Loose plates in a ring carry 1600 A from a pin to a breaker's arm. Design the plate. Radii count from the axis, heights from 1.5 mm behind the rear ring.

- Two alike plates share each of 18 slots, 6.3 mm wide with floors at radius 34, in two rings of bore radius 31. The rings fill heights 1.5 to 3 and 38.5 to 40. Only the front ring locates the plate lengthwise.
- The pin, radius 27.5, enters from the front down to height 25 and lifts the plate 0.8 mm.
- The arm has a shoulder of radius 27.5 up to height 5, a neck of 24 up to 15 and a bead of 26.5 up to 21. The neck lifts the plate 1.3 mm; the plate swings 7 degrees to pass the bead.
- Four 6 mm garter springs, at heights 7.5, 15.5, 44 and 52 and inner radius 40.5, each press a pair with about 20 N.
- Each plate carries 44 A, and 875 A for 4 s.
- 720,000 a year.

Conductivity and 720,000 pieces a year settle it: ETP copper strip, stamped, tumbled and silver-plated. Two 3 mm plates fill a slot with 0.3 mm of play. The stamped edge is the contact face, so the lobes are shaved in the die.

The front lobe rests at radius 26.7, 0.8 mm inside the pin, with a 5 mm round and a 45 degree lead-in. The rear lobe rests at 22.7 and fits the neck. Its 40 degree flank climbs the bead going on, and a 45 degree one lets it off.

Between the lobes the edge stays at radius 31, clear of pin and bead. A notch straddles the front ring with 0.5 mm each side, so the plate is located but can rock. Four rounded seats in the back hold the springs.

The narrowest path, from notch to seat, is about 7.3 × 3 mm, so 2 A/mm² in service. All edges are rounded 0.4 mm to spare the pin.

The part in CadQuery (millimetres):

```python
"""Finger. Lies flat: x is the radius in the tulip, y the height."""

from math import cos, radians, sin, sqrt, tan
import cadquery as cq

PIN_D = 55
NECK_D = 48
BEAD_D = 53
PIN_LIFT = 0.8  # of a front lobe on the pin
NECK_LIFT = 1.3  # of a rear lobe in the neck
FINGER_T = 3
LENGTH = 59
BACK_R = 43.5
WAIST_R = 31
MOUTH_R = 33.5  # where the 45 degree lead-in begins
FRONT_R = PIN_D / 2 - PIN_LIFT
FRONT_ROUND = 5
TIP_R = FRONT_R - FRONT_ROUND * (sqrt(2) - 1)  # where the front lobe's flanks would meet
TIP_Z = LENGTH - (MOUTH_R - TIP_R)
REAR_R = NECK_D / 2 - NECK_LIFT
REAR_ROUND = 3
SHELF_Z = 4.5  # under the rear lobe; its rounded edge catches the bead, then bears on the arm's shoulder
LEDGE_Z = 14  # top of the rear lobe
RAMP_ON, RAMP_OFF = radians(40), radians(45)  # the rear lobe's flanks, which lift it over the bead
NOSE_R = REAR_R - REAR_ROUND * (cos((RAMP_OFF - RAMP_ON) / 2) / cos((RAMP_OFF + RAMP_ON) / 2) - 1)  # where they would meet
NOSE_Z = SHELF_Z + (BEAD_D / 2 - NOSE_R) / tan(RAMP_ON)
EDGE = 0.4  # tumbled round, so that no cut corner meets the pin
CORNER = 1.5
SMALL_CORNER = 0.8
NOTCH_PLAY = 0.5  # each side of the front ring, so that the finger can rock
SEAT_R = 40.5  # floors of the spring seats
SEAT_ROUND = 3.1
SEAT_FLARE = 25
FRONT_LOBE = [(MOUTH_R, LENGTH, CORNER), (TIP_R, TIP_Z, FRONT_ROUND), (WAIST_R, TIP_Z - (WAIST_R - TIP_R), FRONT_ROUND / 2)]
REAR_LOBE = [(NOSE_R + (LEDGE_Z - NOSE_Z) * tan(RAMP_OFF), LEDGE_Z, SMALL_CORNER), (NOSE_R, NOSE_Z, REAR_ROUND), (BEAD_D / 2, SHELF_Z, REAR_ROUND)]
RING_T = 1.5
RING_Z = (1.5, 38.5)
ROOT_R = 34  # slot floors, on which the fingers rest
SPRING_Z = (7.5, 15.5, 44, 52)

notch_low, notch_high = RING_Z[1] - NOTCH_PLAY, RING_Z[1] + RING_T + NOTCH_PLAY
vee_r = SEAT_R + SEAT_ROUND - SEAT_ROUND / sin(radians(SEAT_FLARE))
vee_half = (BACK_R - vee_r) * tan(radians(SEAT_FLARE))

corners = [(ROOT_R, 0, SMALL_CORNER), (BACK_R, 0, CORNER)]  # foot
for z in SPRING_Z:  # spring seats
    corners += [(BACK_R, z - vee_half, SMALL_CORNER), (vee_r, z, SEAT_ROUND), (BACK_R, z + vee_half, SMALL_CORNER)]
corners += [
    (BACK_R, LENGTH, CORNER), *FRONT_LOBE,
    (WAIST_R, notch_high, SMALL_CORNER), (ROOT_R, notch_high, NOTCH_PLAY),  # notch
    (ROOT_R, notch_low, NOTCH_PLAY), (WAIST_R, notch_low, SMALL_CORNER),
    (WAIST_R, LEDGE_Z, CORNER), *REAR_LOBE, (ROOT_R, SHELF_Z, SMALL_CORNER),
]


def corner_arc(before, corner, after):
    """Start, middle and end of the arc that rounds a corner."""
    point = cq.Vector(*corner[:2])
    back = (cq.Vector(*before[:2]) - point).normalized()
    ahead = (cq.Vector(*after[:2]) - point).normalized()
    radius = corner[2]
    half = back.getAngle(ahead) / 2
    trim = radius / tan(half)
    middle = point + (back + ahead).normalized() * (radius / sin(half) - radius)
    return point + back * trim, middle, point + ahead * trim


arcs = [
    corner_arc(before, corner, after)
    for before, corner, after in zip(corners[-1:] + corners[:-1], corners, corners[1:] + corners[:1])
]
outline = cq.Workplane("XY").moveTo(arcs[-1][2].x, arcs[-1][2].y)
for start, middle, end in arcs:
    outline = outline.lineTo(start.x, start.y).threePointArc(middle, end)

finger = outline.close().extrude(FINGER_T)
finger = finger.faces("|Z").edges().fillet(EDGE)

result = finger
```
